A desk lamp's arm carries the head at its front end, which is the datum here, and leads a 4.3 mm cord from tail to head out of sight. A steel hub with an 11.1 mm bore, 30 mm long, holds it at 245 mm; at 291 mm a counterweight seats, with an M10 × 1 socket threaded from 1.5 to 15 mm deep; in front, a neck turns in the arm and reaches 31 mm in, 7.95 mm thick for the first 10 mm and then 6.7 mm, in a 0.6 mm friction bush that the rear screw keeps from turning. Two M2.5 × 2.5 screws at 6.5 and 14 mm enter from the underside, their heads seated on the arm and their tips running free in slots whose floors lie 2.9 mm from the axis; bending at the hub reaches 2 N·m, and 3,000 arms are needed a year.

Ø11 tube with a 7 mm bore fits the hub and passes the cord. At the hub its section modulus is 109 mm³, so 2 N·m gives 18 MPa. The outside diameter also sets the screws: 5.5 − 2.5 puts their tips 3.0 mm from the axis, 0.1 mm clear of the slots' floors.

The front is reamed to Ø8 for 34 mm, past the neck's end. This leaves a 1.5 mm wall, or three pitches of M2.5 thread. Behind, a 12 mm tail is cut to M10 × 1, so the counterweight screws up to a shoulder at 291 mm. The whole length is 303 mm.

The material is S355, since the arm is brazed into its hub. The front end is reamed and tapped after brazing, in a jig on the pivot, so that heat cannot spoil the fit and the screws come out square to the pivot.

The part in CadQuery (millimetres):

```python
"""Arm. From the front end along z; the screws lie toward +x."""

import cadquery as cq

ARM_D = 11
ARM_BORE = 7
THREAD_D = 10
EDGE = 0.5  # chamfer of outer edges
BURR = 0.3  # chamfer of bores and small edges
ARM_FRONT = 245  # pivot to the tube's front end
WEIGHT_FROM = 46
TAIL_IN = 12
ARM_L = ARM_FRONT + WEIGHT_FROM + TAIL_IN
SWIVEL_BORE = 8
SWIVEL_PILOT, SWIVEL_REAM = 7.8, 34
STOP_AT, BUSH_AT = 6.5, 14  # the two screws, from the arm's end
SCREW_D = 2.5

arm = (
    cq.Workplane("XY")
    .circle(ARM_D / 2)
    .extrude(ARM_L - TAIL_IN)
    .faces("<Z")
    .edges()
    .chamfer(BURR)
    # the counterweight screws on up to the shoulder
    .faces(">Z")
    .workplane()
    .circle(THREAD_D / 2)
    .extrude(TAIL_IN)
    .faces(">Z")
    .edges()
    .chamfer(EDGE)
    .faces(">Z")
    .workplane()
    .hole(ARM_BORE)
    .faces(">Z")
    .edges(cq.selectors.RadiusNthSelector(0))
    .chamfer(BURR)
)

swivel = (
    cq.Workplane("XZ")
    .polyline(
        [
            (0, 0),
            (SWIVEL_BORE / 2, 0),
            (SWIVEL_BORE / 2, SWIVEL_REAM),
            (SWIVEL_PILOT / 2, SWIVEL_REAM),
            (ARM_BORE / 2, SWIVEL_REAM + BURR),
            (0, SWIVEL_REAM + BURR),
        ]
    )
    .close()
    .revolve(360, (0, 0), (0, 1))
)

# tapped after brazing, square to the pivot
screws = (
    cq.Workplane("YZ")
    .pushPoints([(0, STOP_AT), (0, BUSH_AT)])
    .circle(SCREW_D / 2)
    .extrude(ARM_D)
)

result = arm.cut(swivel).cut(screws)
```
